Oil caught by a pump's exhaust filter gathers in a small well. This part must open a return jet when oil is there and shut it when the well is empty, so that gas doesn't leak back.

Heights are from the well's floor, on its centre line:

- Well: 31.5 mm diameter, 8 mm deep; above its brim oil spreads over the floor of the filter's room.
- Jet: hexagon head 8 mm across flats up to 3 mm; above it a small nose, whose tip with a 0.4 mm hole is at 4 mm.
- The seal on the jet is a rubber disc, 8 mm across and 1 mm thick, carried by this part.
- A 3 mm pin crosses above the well with its underside at 17 mm and limits the lift to between 1 and 2 mm.
- Suction holds the rubber on the jet with about 0.03 N.
- Mineral oil and its mist at 75 °C.

3,000 a year.

Only buoyancy opens the jet, so the body fills the well: 30 mm across, with 0.75 mm free all round, and 15 mm high. Wholly under, it displaces about 8.5 g of oil, or 0.08 N. Less its own weight, about 0.06 N is left, twice the suction. A well that is just full covers only half the float and leaves about 0.02 N, too little, so the jet opens when oil stands 1 to 2 mm over the brim; this is still to be tested.

Hard closed-cell nitrile foam resists oil and can't fill through a leak as a hollow float can. It is moulded round the rubber disc, which lies in an 8 mm recess and needs no glue.

The underside is hollowed 3.6 mm deep to pass over the jet's head. The skirt round this hollow ends 0.4 mm above the floor when the jet is shut, so the float can't tip far. From there it rises 1.6 mm to the pin. Sides drafted 1.5° and a 3 mm top radius help it out of the mould.

CAD program (OpenSCAD, mm):

```openscad
// Float. Hard closed-cell nitrile foam: its rubber pad shuts the return jet until oil lifts it, and its skirt keeps it level.
// z = 0 is the skirt's lower end, 0.4 mm above the well's floor when the jet is shut.

$fn = 96;

DIE_DRAFT = 1.5;
FACING_T = 1;
FLOAT_D = 30;
FLOAT_H = 15;
FLOAT_SKIRT = 3.6;
FLOAT_PAD_D = 8;
FLOAT_FILLET = 3;
eps = 0.01;


module float_room() {
    rotate_extrude()
        polygon([[0, -eps], [5.7, -eps], [5.7, 0], [5.5, FLOAT_SKIRT], [0, FLOAT_SKIRT]]);
}


// Drafted wall, with its top edge rounded
module float_body() {
    steps = 24;
    z = FLOAT_H - FLOAT_FILLET;
    r = FLOAT_D / 2 - z * tan(DIE_DRAFT) - FLOAT_FILLET / cos(DIE_DRAFT);

    rotate_extrude()
        polygon(concat(
            [[0, 0], [FLOAT_D / 2, 0]],
            [for (i = [0 : steps])
                let (a = DIE_DRAFT + (90 - DIE_DRAFT) * i / steps)
                [r + FLOAT_FILLET * cos(a), z + FLOAT_FILLET * sin(a)]],
            [[0, FLOAT_H]]
        ));
}


difference() {
    float_body();
    float_room();
    translate([0, 0, FLOAT_SKIRT - eps])
        cylinder(d = FLOAT_PAD_D, h = FACING_T + eps);
}
```
